Oil and fuel tanks on a tunnel machine each have a round cleaning opening, 180 mm across, in an upright wall. Design the lid that closes it. Round the opening, six M8 threads lie on a 225 mm circle, and a flat rubber gasket, 255 mm outside and 4 mm thick, is to be squeezed to 3 mm. The liquid stands about 0.7 m above the opening's centre. The lid is taken off perhaps once a year, by someone with a spanner and dirty gloves. Forty lids a year.

Liquid pressure hardly matters here: 0.7 m of oil is 6 kPa, about 250 N over the bolt circle. What can leak is the gasket midway between two screws, 112 mm apart, if the lid bows there. So the thickness is chosen for stiffness, and I take 8 mm S355 plate.

It is a flat disc of 265 mm, cut by laser together with its six 9 mm holes. It covers the gasket with 5 mm to spare all round, so the rubber's edge is protected and the lid needn't be centred with care. The holes are evenly spaced, and the disc fits in any of six positions and either way up. A dished lid could be thinner, but would need a tool for 40 pieces a year.

The model, in CadQuery:

```python
"""Tank cover."""

import cadquery as cq

DECK_T = 8
METRIC = {3: (0.5, 3.4, 5.5, 2, 2.4), 5: (0.8, 5.5, 8, 3.5, 4.7), 6: (1, 6.6, 10, 4, 5.2), 8: (1.25, 9, 13, 5.3, 6.8), 10: (1.5, 11, 16, 6.4, 8.4),
          12: (1.75, 13.5, 18, 7.5, 10.8), 16: (2, 17.5, 24, 10, 14.8), 20: (2.5, 22, 30, 12.5, 18), 24: (3, 26, 36, 15, 21.5)}
GASKET_T = 3


def make_tank_cover():
    # For cleaning
    return (
        cq.Workplane("XY", origin=(0, 0, GASKET_T))
        .circle(265 / 2)
        .extrude(DECK_T)
        .faces(">Z")
        .workplane()
        .polarArray(225 / 2, 0, 360, 6)
        .hole(METRIC[8][1])
    )


result = make_tank_cover()
```
